- What it does: a 17-litre vacuum pump is emptied and baked through this tube, which is then closed for good without letting air in.
- Datum: the inner, vacuum-side face of a 5 mm stainless lid.
- Lid: a 16.1 mm hole through it, for a brazed joint.
- Above the lid: free space to 60 mm from the datum in the closed state; a soft cap goes over the end.
- Loads: 1 bar from outside, bake at up to 250 °C. Closing must not strain the brazed joint.
- The closure must hold ultra-high vacuum through months of storage.
- One per pump, 200 a year.

A valve would cost more than the lid it sits on, so the tube itself becomes the seal. Soft oxygen-free copper cold-welds when jaws squeeze two clean inner walls together, and it gives off hardly any gas when brazed or baked.

I saw it from 16 x 1.5 mm tube, which fits the lid's hole with 0.05 mm all round for braze. The 13 mm bore passes about 4 L/s of thin gas over 50 mm, enough to empty 17 litres without delay.

The tube stays round up to 31 mm, so the flattening starts 26 mm clear of the lid and the joint isn't bent. From there it narrows to 3.2 mm at a height of 45 mm, where the two walls meet. The jaws then thin them to a feather edge 0.3 mm thick and 25 mm wide, at 49 mm. That width is half the tube's circumference, so the copper folds flat without stretching.

The part in CadQuery (millimetres):

```python
"""Pinch tube."""

import cadquery as cq

PINCH_D, PINCH_T, PINCH_ROUND = 16, 1.5, 31
PINCH_OUTSIDE = [(PINCH_ROUND, PINCH_D / 2, PINCH_D / 2), (39, 5.5, 9.5), (45, 1.6, 12)]
PINCH_INSIDE = [(z, thickness - PINCH_T, width - PINCH_T) for z, thickness, width in PINCH_OUTSIDE]
PINCH_WELD = [PINCH_OUTSIDE[-1], (49, 0.15, 12.5)]  # the jaws thin both walls to a cold-welded feather edge


def tube(d, bore, length):
    profile = cq.Workplane("XY").circle(d / 2)
    if bore:
        profile = profile.circle(bore / 2)
    return profile.extrude(length)


def lofted(sections):
    wires = [
        cq.Workplane("XY", origin=(0, 0, z)).ellipse(half_width, half_thickness, rotation_angle=90).val()
        for z, half_thickness, half_width in sections
    ]
    return cq.Workplane(obj=cq.Solid.makeLoft(wires))


result = (
    lofted(PINCH_OUTSIDE)
    .cut(lofted(PINCH_INSIDE))
    .union(lofted(PINCH_WELD))
    .union(tube(PINCH_D, PINCH_D - 2 * PINCH_T, PINCH_ROUND))
)
```
